- Protects the front edge of a drone's floor plate in nose-first landings on grass and grit.
- Datum: the plate's underside at z = 0, centreline x = 0, nose toward −y.
- The plate is 2.5 mm thick. Its nose outline runs through (±7, −72.2), (±10, −75), (±15.9, −75), (±17.3, −69.5), (±17.3, −64.3) and (±15.5, −62), with rounded corners.
- Two M3 screws pass upward at (±13, −68.5). Their heads are 1.65 mm high.
- A triangular opening in the plate, from (0, −64.6) to (±4.4, −69.6), should stay open.
- The ground is 4.5 mm below the plate, and the screw heads must clear it.
- 600 a year. No rated load: it has to give and recover.

It must give, recover and resist grit, so I choose TPU, injection moulded. The shape is a shallow tray that the plate's nose drops into.

The floor is 1.6 mm thick. With a 1.65 mm screw head under it, that leaves 1.25 mm to the ground. The rim follows the plate's outline without clearance, so the tray sits snug and the screws only hold it up. The rim is 1.8 to 2 mm thick in front, about 1.6 mm round the plate's outer front corners and nearly 4 mm at the sides. It stands 0.3 mm above the plate, so the laminate's edge is covered over its full height.

The outer walls lean in by 1° both ways from the top of the floor, where the mould parts. Screw holes are 3.2 mm, and the triangle is repeated in the floor. Outer edges have 0.4 mm chamfers. The screws bear on soft plastic, so they are driven only snug and need thread locker.

The model, in CadQuery:

```python
"""Nose bumper. A tray that fits snugly under the nose; the bottom plate lies on z = 0."""

import math
import cadquery as cq

PLATE_T = 2.5
SOFT_CHAMFER = 0.4
DRAFT = 1
M3_MOULDED = 3.2
POST_X = 13
WINDOW_R = 1.1
NOSE = [(7, -72.2, 1.5), (10, -75, 1), (15.9, -75, 1), (17.3, -69.5, 4), (17.3, -64.3, 1.5), (15.5, -62, 1.5)]
BOTTOM_SIDE = [(15.5, -59.2, 1.5)]
FLOOR_TRIANGLE = [(0, -64.6), (-4.4, -69.6), (4.4, -69.6)]
MOUNT_Y, MOUNT_SCREW_PITCH = -51, 35
GUARD_FLOOR = 1.6
BUMPER = [(6.3, -74, 1.5), (9.3, -77, 1.5), (15.5, -77, 2), (20.3, -73.5, 2), (21.2, -66, 3), (18.8, -60, 1), (17.2, -60, 0.5)]
BUMPER_BACK = [(15, -63.5, 1), (8, -64.2, 2), (2.5, -62, 2)]
BUMPER_RISE = 0.3


def rounded(corners, radius=0):
    """A polygon with its corners rounded, each to its own radius or else to the one given."""
    points, bends = [cq.Vector(*c[:2]) for c in corners], []
    for corner, before, at, after in zip(corners, points[-1:] + points, points, points[1:] + points[:1]):
        r = corner[2] if len(corner) > 2 else radius
        back, on = (before - at).normalized(), (after - at).normalized()
        half = math.acos(back.dot(on)) / 2
        bends.append((at + back * (r / math.tan(half)), at + (back + on).normalized() * (r / math.sin(half) - r), at + on * (r / math.tan(half))))
    outline = cq.Workplane("XY").moveTo(bends[-1][2].x, bends[-1][2].y)
    for start, middle, end in bends:
        outline = outline.lineTo(start.x, start.y).threePointArc((middle.x, middle.y), (end.x, end.y))
    return outline.close()


def both_sides(half):
    return half + [(-x, y, r) for x, y, r in reversed(half)]


CAGE_SCREWS = [(side * POST_X, MOUNT_Y - MOUNT_SCREW_PITCH / 2) for side in (1, -1)]
BOTTOM_OUTLINE = both_sides(NOSE + BOTTOM_SIDE)
BUMPER_OUTLINE = both_sides(BUMPER + BUMPER_BACK)

rim = rounded(BUMPER_OUTLINE).extrude(PLATE_T + BUMPER_RISE, taper=DRAFT)
floor = rounded(BUMPER_OUTLINE).extrude(GUARD_FLOOR, taper=DRAFT).mirror("XY")
bumper = rim.union(floor).faces("<Z or >Z").edges().chamfer(SOFT_CHAMFER)

bumper = (
    bumper
    .cut(rounded(BOTTOM_OUTLINE).extrude(2 * PLATE_T))
    .cut(rounded(FLOOR_TRIANGLE, WINDOW_R).extrude(-GUARD_FLOOR))
    .cut(cq.Workplane("XY").pushPoints(CAGE_SCREWS).circle(M3_MOULDED / 2).extrude(-GUARD_FLOOR))
)

result = bumper
```
